Cutting torches hang from a round ram that slides down out of a closed housing through a wiper bush of 50.6 mm bore. The stroke is 150 mm. The bush is 18 mm long, and at the lowest position the ram's upper end is level with the bush's top. Above, the ram is pulled against a slider by four M5 screws on a 35 mm circle, which enter it by 12 mm. A 16 mm lead screw comes down through the slider into the ram, by up to 158 mm when the ram is raised. Below, a torch holder is fixed by two M6 screws, 18 mm either side of the axis and 45° round from the M5 screws, entering by 10 mm. The load is 8 kg, up to 228 mm off the axis. Hot dust clings to the outside. 60 a year.

A tube suits both sides of the job: a round outside that a bush can wipe, and a hollow for the lead screw. It is drawn 6061 tube, 50 mm outside and 20 mm inside, faced and chamfered on the lathe, tapped in a jig and painted.

The bore gives the 16 mm lead screw 2 mm all round. The thick wall is there for the threads: the M5 circle runs in its middle, with 5 mm of metal on either side, and the M6 threads keep about 4 mm.

The ram is 200 mm long. Stroke and bush use 168 mm, so its lower end still stands 32 mm below the housing when raised, and the lead screw never reaches the torch holder.

The torches bend it with 78 x 228 = 18 N m. On a section of about 12,000 mm³ that is 1.5 MPa, so aluminium is strong enough and keeps the ram near 0.9 kg.

The part in CadQuery (millimetres):

```python
"""Ram."""

import math
import cadquery as cq

UP = 1
DOWN = -1
PITCH = {3: 0.5, 4: 0.7, 5: 0.8, 6: 1, 8: 1.25, 10: 1.5, 12: 1.75, 16: 2}
TAP_DRILL = {3: 2.5, 4: 3.3, 5: 4.2, 6: 5, 8: 6.8, 10: 8.5, 12: 10.2, 16: 14}


def both(half, middle=0):
    return (middle - half, middle + half)


RAM_D = 50
RAM_BORE = 20
RAM_L = 200
NUT_HOLES = both(17.5 * math.cos(math.radians(45)))
SOCKET_SCREW_Y = both(18)


def boss(d, points, z, way, length):
    """A cylinder from each point at height z, up or down."""
    return cq.Workplane("XY", origin=(0, 0, z)).pushPoints(points).circle(d / 2).extrude(way * length)


def tap_blind(body, m, points, z, way, depth):
    """A thread of that depth, with four pitches of drilled hole under it."""
    body = body.cut(boss(m, points, z, way, depth))
    return body.cut(boss(TAP_DRILL[m], points, z, way, depth + 4 * PITCH[m]))


ram = (
    cq.Workplane("XY")
    .circle(RAM_D / 2)
    .extrude(-RAM_L)
    .edges("%CIRCLE")
    .chamfer(1)
    .faces(">Z")
    .workplane(origin=(0, 0, 0))
    .hole(RAM_BORE)
)
ram = tap_blind(ram, 5, [(x, y) for x in NUT_HOLES for y in NUT_HOLES], 0, DOWN, 14)
ram = tap_blind(ram, 6, [(0, y) for y in SOCKET_SCREW_Y], -RAM_L, UP, 12)

result = ram
```
